The front bearing of a stepper also takes the pull of a ball screw, up to 400 N at stall. Something has to hold that bearing from the front and set the preload of the pair, about 85 N, without giving way under thrust.

Measured inwards from the end of the motor's pilot: the cap is threaded M20 x 0.75 for 4.2 mm, then plain at 19.25 to a depth of 5.4. The bearing's front face is 4.5 in, give or take 0.25 with the height of the motor's lamination stack. Its outer ring offers a flat land from 16.6 to 18.6 diameter; inside that are the shield, set 0.3 back from the face, and the turning inner ring, flush with it, which must stay free. The screw passes through the middle, 8 mm at its largest. The part is set by hand with a torque tool, from the front, and then locked with adhesive. Nothing may stand out past the pilot. 2,000 a year, greasy but dry.

A spring washer would yield at 400 N and let the screw move, so I use a solid threaded ring. It is turned from free-cutting steel, with nose, thread and bore in one chucking, so the nose runs true to the thread and presses evenly.

The ring is 4.0 mm long, 0.5 less than the bearing's nominal depth, so its front lies 0.25 to 0.75 mm inside the pilot's end. A ring of the full 4.5 mm would stand out by up to 0.25 mm with a thin stack, which is not allowed. Even at its deepest, the ring's thread ends 3.75 mm in, within the cap's 4.2. Three millimetres are threaded; less the two 0.5 mm chamfers, 400 N shears the thread at only about 7 MPa.

The nose is 18.4 mm in diameter, which passes the 19.25 bore. A recess of 16 mm, 0.5 deep, leaves a rim that touches the outer ring alone and clears the shield and inner ring. The 10 mm bore gives the screw at least 1 mm all round.

Two blind holes, 1.6 mm on a 15 mm circle, take a pin spanner, since there is no room for a hexagon in front of the pilot. The ring is blackened against rust.

The part in FreeCAD (millimetres):

```python
"""Preload ring. M20 x 0.75. Its nose bears on the front bearing's outer ring only, and rigidly: a spring would give under the thrust."""

import FreeCAD as App
import Part
from FreeCAD import Vector

PILOT_H = 2
FRONT_L = 8
STACK_L = 16
MOTOR_BEARING = (6, 19, 6)  # 626, C 2.34 kN, C0 0.95 kN: rated thrust is 0.24 C0, stall 0.42 C0
SLEEVE_L = 15
RING_D = 20
RING_THREAD = 3
RING_SINK = 0.5  # below the pilot's end; the stack's height moves the bearing by up to 0.25 either way
RING_NOSE = 18.4
RING_BORE = 10
RING_RECESS_D = 16
RING_RECESS = 0.5
RING_CHAMFER = 0.5
SPANNER_PCD = 15
SPANNER_D = 1.6
SPANNER_DEPTH = 2
SLEEVE_Z = FRONT_L + (STACK_L - SLEEVE_L) / 2
BEARING_ZS = (SLEEVE_Z - MOTOR_BEARING[2], SLEEVE_Z + SLEEVE_L)
RING_L = PILOT_H + BEARING_ZS[0] - RING_SINK


def both(value):
    return -value, value


nut = Part.makeCylinder(RING_D / 2, RING_THREAD)
nut = nut.makeChamfer(RING_CHAMFER, [e for e in nut.Edges if isinstance(e.Curve, Part.Circle)])
nut = nut.fuse(Part.makeCylinder(RING_NOSE / 2, RING_L)).removeSplitter()
nut = nut.cut(Part.makeCylinder(RING_BORE / 2, RING_L))
nut = nut.cut(Part.makeCylinder(RING_RECESS_D / 2, RING_RECESS, Vector(0, 0, RING_L - RING_RECESS)))
for x in both(SPANNER_PCD / 2):
    nut = nut.cut(Part.makeCylinder(SPANNER_D / 2, SPANNER_DEPTH, Vector(x, 0, 0)))

result = nut
Part.show(result)
```
